At the end of a picking robot's swinging arm, two rods hang on ball studs. Design the part that joins the studs to the arm. Take the centre of the arm's end face as datum, x outward along the arm.

- Arm end: 44 mm face with a 16 mm bore, 6 mm deep; four M5 threads, 12 mm deep, on a 27 mm circle, at 0°, 90°, 180° and 270°. Two 6 mm pins, on the same circle at 45° and 225°, stand out 9.5 mm; the first is round, the second a diamond pin with its lands square to the line between them. Angles run counter-clockwise from the right, seen from outside with the balls on top.
- Ball centres: x = 26.8 mm, 24 mm to one side of the arm's axis in its swing plane, and 65 mm either way along a line parallel to the drive axis.
- Studs: M10, 18 mm shoulder 25 mm from the ball's centre, thread reaching 16 mm past it.
- Loads: up to 1,440 N in each rod; up to 107 N·m of twist about the arm's axis.
- Regular hosing. 1,200 a year.

Twist decides this joint. Four M5 screws of class 12.9 at 8 N·m pull about 8 kN each. With bare, degreased faces, friction carries roughly 4 × 8,000 × 0.2 × 13.5 mm = 86 N·m. The two pins must take the rest, and they also keep the ball line parallel to the drive axis.

I mill the block from 6061 bar in two set-ups. A round boss, 38 mm across and 42 mm long, bolts to the arm. The screw heads sink 12 mm, which leaves 30 mm of grip for M5 x 40 screws. Their holes are only 5.3 mm, for a wide seat under the heads. A 15.84 mm spigot just leads the block on; with 0.16 mm of play it doesn't fight the pins.

Across the boss runs a 22 mm square bar, 80 mm long, whose ends are the stud shoulders' seats. Its M10 threads are 19 mm deep. Fillets of 10 mm blend bar and boss where the rods' load turns the corner.

The part in build123d (millimetres):

```python
"""Elbow block. x = 0 is the drive axis, so the arm's end face lies at x = 212; y runs along the drive axis, and z toward the balls' side."""

import math
from dataclasses import dataclass
from build123d import *

PITCH = {3: 0.5, 4: 0.7, 5: 0.8, 6: 1, 8: 1.25, 10: 1.5, 12: 1.75, 16: 1.5, 21: 1, 25: 1, 27: 1}  # from M16 up these are fine threads
X = Vector(1, 0, 0)
Y = Vector(0, 1, 0)


def polar(radius, angle):
    return radius * math.cos(math.radians(angle)), radius * math.sin(math.radians(angle))


def circle_of(count, diameter, first=0):
    return [polar(diameter / 2, first + 360 * i / count) for i in range(count)]


def turned_by(points, angle):
    c, s = polar(1, angle)
    return [(x * c - y * s, x * s + y * c) for x, y in points]


@dataclass
class Holes:
    """Like holes in a face that looks along `out` and lies at `level` on that axis. Points are the two other coordinates, in x, y, z order.
    Kinds: drill, tap (depth is the thread's), ream, and seat (milled, with a flat floor). `lead` is the depth of a 30 degree lead-in."""
    out: Vector
    level: float
    points: list
    d: float
    depth: float
    kind: str = "drill"
    through: bool = False
    lead: float = 0

    def mouths(self, lift=0):
        axis = max(range(3), key=lambda i: abs(tuple(self.out)[i]))
        return [Vector(*p[:axis], self.level, *p[axis:]) + self.out * lift for p in self.points]

    def places(self, lift=0):
        return [Location(Plane(p, z_dir=self.out)) for p in self.mouths(lift)]

    @property
    def drill(self):
        return round(self.d - (PITCH[self.d] if self.kind == "tap" else 0.2 * (self.kind == "ream")), 1)

    @property
    def drilled(self):
        return self.depth + (0 if self.through else 3 * PITCH[self.d] if self.kind == "tap" else 1.5 * (self.kind == "ream"))


def steps(start, *lengths, inside=False, edge=0.5):
    """One side of a turned piece as (radius, z) corners, from (diameter, up to z) lengths. Corners that stand out get a lead-in chamfer."""
    way, corners = (-1 if inside else 1), []
    for i, (d, end) in enumerate(lengths):
        r = d / 2
        rise = [way * (d - lengths[j][0]) / 2 if 0 <= j < len(lengths) else edge for j in (i - 1, i + 1)]
        first, last = (min(edge, max(h, 0)) for h in rise)
        corners += [(r - way * first, start), (r, start + first), (r, end - last), (r - way * last, end)]
        start = end
    return [p for p, q in zip(corners, [None] + corners) if q is None or math.dist(p, q) > 1e-6]


ARM_LENGTH = 240
ROD_SPACING = 130
BALL_OFFSET = 24  # the elbow's ball line lies beside the arm's centre line
BALL_STAND = 25  # from a stud's shoulder to the centre of its ball
HALF_SPACING = ROD_SPACING / 2
STUD_FACE = HALF_SPACING - BALL_STAND
ARM_SKEW = math.degrees(math.asin(BALL_OFFSET / ARM_LENGTH))
BALL_REACH = polar(ARM_LENGTH, ARM_SKEW)[0]
DRAFT = 1.5
WIDE_PLAY = 0.16
DOWELS = {"Elbow": (6, 20, 10.5), "Housing": (8, 16, 8)}  # diameter, length, pressed in
ARM_END = 212
BOSS_D, BOSS_END, BAR, ELBOW_BOLTS, ARM_BORE = 38, 254, 22, circle_of(4, 27), 14
ARM_PILOT = Holes(X, ARM_END, [(0, 0)], ARM_BORE + 2, 6, "seat", lead=0.6)
ELBOW_SPIGOT = ARM_PILOT.d - WIDE_PLAY  # it has room, as the two pins locate the elbow block
ARM_DOWELS = Holes(X, ARM_END, turned_by(ELBOW_BOLTS[::2], 45), DOWELS["Elbow"][0], 11, "ream")  # they keep the ball line parallel to the drive axis
ELBOW_DOWELS = Holes(-X, ARM_END, ARM_DOWELS.points, ARM_DOWELS.d, ARM_DOWELS.depth, "ream")
ELBOW_SEATS = Holes(X, BOSS_END, ELBOW_BOLTS, 9, 12, "seat")
ELBOW_HOLES = Holes(X, BOSS_END - ELBOW_SEATS.depth, ELBOW_BOLTS, 5.3, BOSS_END - ELBOW_SEATS.depth - ARM_END, through=True)  # ISO 273 fine, for a wide seat under the heads
ELBOW_STUDS = [Holes(Y * s, s * STUD_FACE, [(BALL_REACH, BALL_OFFSET)], 10, 19, "tap") for s in (-1, 1)]


def cut_holes(*sets, at=Location()):
    """Cuts sets of holes into the part being built."""
    for holes in sets:
        r, core = holes.d / 2, (holes.d if holes.kind == "seat" else holes.drill) / 2
        point = 0 if holes.through or holes.kind == "seat" else 0.6 * core
        corners = [(0, 0), (r + lean(holes.lead, 30), 0), (r, -holes.lead), (r, -holes.depth), (core, -holes.depth), (core, -holes.drilled), (0, -holes.drilled - point)]
        tool = revolved(list(dict.fromkeys(corners)))
        add([at * place * tool for place in holes.places()], mode=Mode.SUBTRACT)


def side_edges(corners):
    """Lines through (radius, z) corners; a third number is the radius of the arc that leads to a corner."""
    for a, b in zip(corners, corners[1:]):
        RadiusArc(a[:2], b[:2], -b[2]) if len(b) > 2 else Line(a[:2], b[:2])


def revolved(outside, inside=None):
    """A solid of revolution about z: one closed outline, or an outside and an inside that both run upward."""
    with BuildPart() as part:
        with BuildSketch(Plane.XZ):
            with BuildLine():
                side_edges(outside)
                if inside is None:
                    ends = [(outside[0], outside[-1])]
                else:
                    inside = inside or [(0, outside[0][1]), (0, outside[-1][1])]
                    side_edges(inside)
                    ends = [(outside[0], inside[0]), (outside[-1], inside[-1])]
                for a, b in ends:
                    if a[:2] != b[:2]:
                        Line(a[:2], b[:2])
            make_face()
        revolve(axis=Axis.Z)
    return part.part


def ring(outside, inside, z0, z1):
    return revolved([(inside / 2, z0), (outside / 2, z0), (outside / 2, z1), (inside / 2, z1)])


def lean(length, angle=DRAFT):
    return abs(length) * math.tan(math.radians(angle))


def elbow_outline():
    """The round boss and the bar that carries the balls, seen along the arm."""
    with BuildSketch() as sketch:
        Circle(BOSS_D / 2)
        with Locations((0, BALL_OFFSET)):
            Rectangle(2 * STUD_FACE, BAR)
        fillet([v for v in sketch.vertices() if abs(v.X) < BOSS_D / 2 and v.Y > 1], 10)
        fillet([v for v in sketch.vertices() if abs(v.X) > STUD_FACE - 1], 2)
    return Plane.YZ.offset(BALL_REACH - BAR / 2) * sketch.sketch.face()


with BuildPart() as part:
    extrude(elbow_outline(), BAR, dir=X)
    add([revolved(steps(ARM_END - 5, (ELBOW_SPIGOT, ARM_END + 1)), []), ring(BOSS_D, 0, ARM_END, BOSS_END)], rotation=(0, 90, 0))
    cut_holes(ELBOW_SEATS, ELBOW_HOLES, ELBOW_DOWELS, *ELBOW_STUDS)

result = part.part
```
